This closes a mist-making cup and has to sort the drops: fine mist may leave, large drops must fall back, and condensate must not drip into the fan.

Take the middle of the cup's rim as origin, front −y, in mm. The rim measures 174 × 106 outside, with corners of 27 and a 2.5 wall; screw ears for 2.9 mm screws stand at (±93, 0). The pool lies 82 below, or 75 while it is being fed. Liquid spouts up from discs 20 wide at (±50, ±17). The feed wells up from a pipe 9 wide at (14, −27), which ends 71.5 below. Air comes up a chimney at (0, 17), 49.6 outside and 45.6 inside, which ends 37 below the rim. Mist leaves through the front wall by a 52 mm hole, centred 36 below the rim. Another cover lies 12 above. All of it is wet with disinfectant. Make 2,000 a year.

Two features hang from a 2.5 mm plate, and moulding in PP makes them with it.

The first is a baffle across the way to the outlet, at y −34. The outlet's lower edge is 62 mm down, so the baffle goes to 65 and hides it from the chimney. It leaves at least 10 mm over the pool, and the air also passes round its ends. At y −18 and 80 mm wide it would end where the spouts begin, and nothing would stand between the outlet and the two front spouts, at y −17, or the feed pipe: their large drops could fly straight out. So it stands in front of them and is 100 mm wide. It clears the spouts by about 6 mm and hides the outlet from all of them that rises above its foot. Drops thrown off lower down, at a slant, can still pass under it. With 15 mm to the front wall, the air has 29 cm² round and under it, against 21 in the outlet.

The second is a drip ring round the chimney's axis, 58 mm outside and 25 deep. Condensate that creeps in along the plate runs down it and falls about 4 mm outside the chimney. The ring stops 12 mm above the chimney's top; that gap offers 17 cm² to the air, against 16 in the chimney. If the plate were flat inside the ring, what condenses on the 16 cm² over the chimney would drip straight into the fan. So this part of the plate is a cone 1.9 mm thick, whose underside falls 25 mm from the middle to the ring's foot, at about 42°. Left open above, it comes out of the same straight-pull mould, because the ring's inner face widens upward. The trough between cone and ring would hold 38 mL of stale disinfectant, so two notches through the ring's wall at its foot, 4 mm wide and 8 high, drain it outside the chimney. Open at the foot, they need no slide. Above the trough's floor they leave 0.4 cm² open to the space under the other cover, 2% of the outlet, so little mist strays there.

A 4 mm lip fits inside the cup's wall with 0.3 mm clearance and locates the lid. Two ears take the screws.

The part in FreeCAD (millimetres):

```python
"""Chamber lid. Its underside lies on z = 0."""

import math
import FreeCAD as App
import Part
from FreeCAD import Vector

DRAFT = 1
SLOPE = math.tan(math.radians(DRAFT))
CLEAR = {3: 3.4, 4: 4.5, 5: 5.5, 6: 6.6, 8: 8.4, 10: 10.5, 2.9: 3.3, 3.5: 4, 4.2: 4.8}
CHAMBER_W = 170
CHAMBER_D = 102
CHAMBER_R = 25
CHAMBER_H = 127
CHAMBER_WALL = 2.5
CHAMBER_EAR_X = 93
CHIMNEY_Y = 17
DRIP_RING_D, DRIP_RING_H = 58, 25
DRIP_CONE_LEAN = 48  # degrees from upright
DRIP_NOTCH_W, DRIP_NOTCH_H = 4, 8
BAFFLE_Y, BAFFLE_W, BAFFLE_FOOT = -34, 100, 62  # in front of the spouts and the feed


def Boss(d, root, tip, draft=DRAFT):
    """A round boss or core pin along z, d across at its tip, with draft toward its root."""
    high = abs(tip - root)
    return Part.makeCone(d / 2 + high * math.tan(math.radians(draft)), d / 2, high, Vector(0, 0, root), Vector(0, 0, tip - root))


def Rib(a, b, t, root, tip):
    """A straight rib from a to b, t thick at its root, with half a degree of draft."""
    a, b = Vector(*a, root), Vector(*b, root)
    high, lean = tip - root, abs(tip - root) * SLOPE / 2
    along = (b - a).normalize()
    across = Vector(0, 0, 1).cross(along)
    wires = []
    for inset, rise in ((0, 0), (lean, high)):
        u, v, up = along * inset, across * (t / 2 - inset), Vector(0, 0, rise)
        points = [a + u - v + up, b - u - v + up, b - u + v + up, a + u + v + up]
        wires.append(Part.makePolygon(points + points[:1]))
    return Part.makeLoft(wires, True, True)


def rounded_rectangle(w, d, r, z):
    """A closed wire at height z, centred on the z axis."""
    arcs = [
        Part.makeCircle(r, Vector(x * (w / 2 - r), y * (d / 2 - r), z), Vector(0, 0, 1), start, start + 90)
        for x, y, start in ((1, 1, 0), (-1, 1, 90), (-1, -1, 180), (1, -1, 270))
    ]
    edges = []
    for arc, following in zip(arcs, arcs[1:] + arcs[:1]):
        edges += [arc, Part.makeLine(arc.Vertexes[-1].Point, following.Vertexes[0].Point)]
    return Part.Wire(edges)


def tapered_block(w, d, r, root, tip):
    """A rounded block, w x d at its root, that narrows with draft toward its tip."""
    lean = abs(tip - root) * SLOPE
    return Part.makeLoft([rounded_rectangle(w, d, r, root), rounded_rectangle(w - 2 * lean, d - 2 * lean, r - lean, tip)], True, True)


w, d, r = (size + k * CHAMBER_H * SLOPE for size, k in ((CHAMBER_W, 2), (CHAMBER_D, 2), (CHAMBER_R, 1)))
fit = CHAMBER_WALL + 0.3

lip = tapered_block(w - 2 * fit, d - 2 * fit, r - fit, 0, -4)
lip = lip.cut(tapered_block(w - 2 * fit - 3.2, d - 2 * fit - 3.2, r - fit - 1.6, -4, 0))

plate = Part.Face(rounded_rectangle(w, d, r, 0)).extrude(Vector(0, 0, CHAMBER_WALL))
ears = [Part.makeBox(2 * CHAMBER_EAR_X, 12, CHAMBER_WALL, Vector(-CHAMBER_EAR_X, -6, 0))]
ears += [Part.makeCylinder(6, CHAMBER_WALL, Vector(x, 0, 0)) for x in (-CHAMBER_EAR_X, CHAMBER_EAR_X)]
plate = plate.multiFuse(ears).removeSplitter()
for x in (-CHAMBER_EAR_X, CHAMBER_EAR_X):
    plate = plate.cut(Part.makeCylinder(CLEAR[2.9] / 2, CHAMBER_WALL + 2, Vector(x, 0, -1)))

baffle = Rib((-BAFFLE_W / 2, BAFFLE_Y), (BAFFLE_W / 2, BAFFLE_Y), 2.3, 0, BAFFLE_FOOT - CHAMBER_H)  # baffle: large drops fall back

# condensate drips off this ring, clear of the chimney and the fan
chimney = Vector(0, CHIMNEY_Y, 0)
ring = Boss(DRIP_RING_D, 0, -DRIP_RING_H).translated(chimney)
lid = plate.multiFuse([lip, baffle, ring]).removeSplitter()
lid = lid.cut(Boss(DRIP_RING_D - 3.6, CHAMBER_WALL, CHAMBER_WALL - DRIP_RING_H).translated(chimney))  # open above
# cone: leads condensate from over the fan to the ring's foot
lid = lid.fuse(Boss(1, CHAMBER_WALL - DRIP_RING_H, CHAMBER_WALL, DRIP_CONE_LEAN).translated(chimney)).removeSplitter()
lid = lid.cut(Boss(1, -DRIP_RING_H, 0, DRIP_CONE_LEAN).translated(chimney))
for s in (1, -1):  # notches drain the trough above the cone
    corner = Vector(s * DRIP_RING_D / 2 - 2, CHIMNEY_Y - DRIP_NOTCH_W / 2, -DRIP_RING_H - DRIP_NOTCH_H)
    lid = lid.cut(Part.makeBox(4, DRIP_NOTCH_W, 2 * DRIP_NOTCH_H, corner))

result = lid.removeSplitter()
Part.show(result)
```
